Four of these cut the grass under a robotic mower, each swinging freely on its own pivot at 103.5 mm radius on a disc that turns at 3,000 rpm. The pivot is a screw shoulder 5 mm across and 1.1 mm long, between a 7.6 mm screw head below and a 9 mm washer above, and the tips should sweep a circle of 270 to 290 mm inside a guard of 156 mm inner radius. They meet wet grass, sand and now and then a stone, must fold back from a hard object, and the owner replaces them; new machines take 16,000 a year.

Little mass and a lasting edge are what count here. I blank it from 0.7 mm strip of 420 stainless, harden it to about 50 HRC and grind the edges; at 16,000 a year a die is the natural way.

At 45 × 20 mm, with the hole 10 mm from the end, the tip lies 35 mm beyond the pivot and sweeps 278 mm. The blade weighs about 4 g. At 3,000 rpm it pulls with 0.0042 × 314² × 0.116 = 48 N, which is only 5 MPa across the hole.

The 5.3 mm hole is loose on the shoulder, and the thickness leaves 0.4 mm of play along it, so the blade swings even when the screw is tight. Both long edges are bevelled at 18 degrees down to a land of 0.05 mm, with the cutting edge on the underside. A second hole, 25 mm from the first, lets the owner turn a worn blade end for end.

CAD program (FreeCAD, mm):

```python
"""Blade. Its origin is the pivot hole; the spare hole lets a worn blade be turned end for end."""

import math

import FreeCAD as App
import Part
from FreeCAD import Vector

BLADE_L = 45
BLADE_W = 20
BLADE_T = 0.7
BLADE_HOLES = 25
BLADE_HOLE = 5.3
BLADE_BEVEL = 18
BLADE_LAND = 0.05


def tan(degrees):
    return math.tan(math.radians(degrees))


def across(profile, x0=-260, x1=260):
    """A cross-section (y, z) drawn along the blade, from x0 to x1."""
    points = [Vector(x0, y, z) for y, z in profile]
    return Part.Face(Part.makePolygon(points + points[:1])).extrude(Vector(x1 - x0, 0, 0))


land, run = BLADE_LAND, (BLADE_T - BLADE_LAND) / tan(BLADE_BEVEL)
blade = across([(-BLADE_W / 2, 0), (BLADE_W / 2, 0), (BLADE_W / 2, land), (BLADE_W / 2 - run, BLADE_T), (run - BLADE_W / 2, BLADE_T), (-BLADE_W / 2, land)], (BLADE_HOLES - BLADE_L) / 2, (BLADE_HOLES + BLADE_L) / 2)
for x in (0, BLADE_HOLES):
    blade = blade.cut(Part.makeCylinder(BLADE_HOLE / 2, BLADE_T + 2, Vector(x, 0, -1)))

result = blade
Part.show(result)
```
